- Closes the lower end of a water swivel and carries its bearing thrust.
- Datum: the housing's lower end. The housing is stainless steel, with an M44 x 1.5 thread over the first 7 mm.
- The thrust bearing's outer ring, 40 mm across, starts 10 mm inside. Its inner ring, up to 24.4 mm across, turns.
- A 16.7 mm spindle passes through and turns at up to 1,500 rpm.
- Load: 5.9 kN outward, steady.
- A spanner works on the spindle just below the housing, so nothing may stand out.
- Spray from the jets below. Taken out for each bearing change.
- 40 a year.

A stainless nut in a stainless thread tends to seize, and this one must come out at every bearing change. So I turn it from phosphor bronze.

The thread fills the 7 mm that the housing offers, and the nut ends flush with it. A nose 39 mm across reaches 3 mm further to the bearing. A recess 33 mm wide and 1 deep keeps it off the turning inner ring, so it touches the outer ring only. That contact is about 300 mm², and 5.9 kN press it with 20 MPa.

The bore is 17.4 mm. With 0.35 mm all round the spindle it never rubs, yet leaves the spray only a narrow gap. Two 4 mm holes, 28 mm apart and 5 deep, take a pin spanner, because a hexagon would stand in the way below.

The part in FreeCAD (millimetres):

```python
"""Ring nut."""

import math
import FreeCAD as App
import Part
from FreeCAD import Vector


def ring_of(radius, count=4, start=45):
    return [(radius * math.cos(math.radians(start + 360 * k / count)), radius * math.sin(math.radians(start + 360 * k / count))) for k in range(count)]


POINT = math.tan(math.radians(31)) / 2  # height of a drill's point over its diameter
RING_NUT = ([(44, 0, 1), (44, 7, 1), (39, 7), (39, 10, 0.3)], [(17.4, 0, 0.3), (17.4, 9), (33, 9), (33, 10)])
RING_NUT_HOLES, SPANNER_HOLE = ring_of(14, 2, 0), (4, 5)


def chamfered(parts):
    """A turned section's outside and inside as one loop of (radius, z) points, with the chamfers cut."""
    outside, inside = parts
    loop = [(p[0] / 2, p[1], p[2] if len(p) > 2 else 0) for p in (*outside, *inside[::-1])]
    cut = []
    for k, (r, z, c) in enumerate(loop):
        ways = [(n[0] - r, n[1] - z) for n in (loop[k - 1], loop[(k + 1) % len(loop)])]
        cut += [(r + c * a / math.hypot(a, b), z + c * b / math.hypot(a, b)) for a, b in ways] if c else [(r, z)]
    return cut


def section(parts):
    """The face that a turned piece is revolved from."""
    points = [Vector(r, 0, z) for r, z in chamfered(parts)]
    return Part.Face(Part.makePolygon(points + points[:1]))


def holes(places, d, depth):
    """Drilled holes that run up from the underside at each place: d to depth, then the drill's point."""
    drills = []
    for x, y in places:
        wall = Part.makeCylinder(d / 2, depth, Vector(x, y, 0))
        tip = Part.makeCone(d / 2, 0, d * POINT, Vector(x, y, depth))
        drills.append(wall.fuse(tip).removeSplitter())
    return drills


nut = section(RING_NUT).revolve(Vector(0, 0, 0), Vector(0, 0, 1), 360)
nut = nut.cut(holes(RING_NUT_HOLES, *SPANNER_HOLE))  # for a pin spanner

result = nut.removeSplitter()
Part.show(result)
```
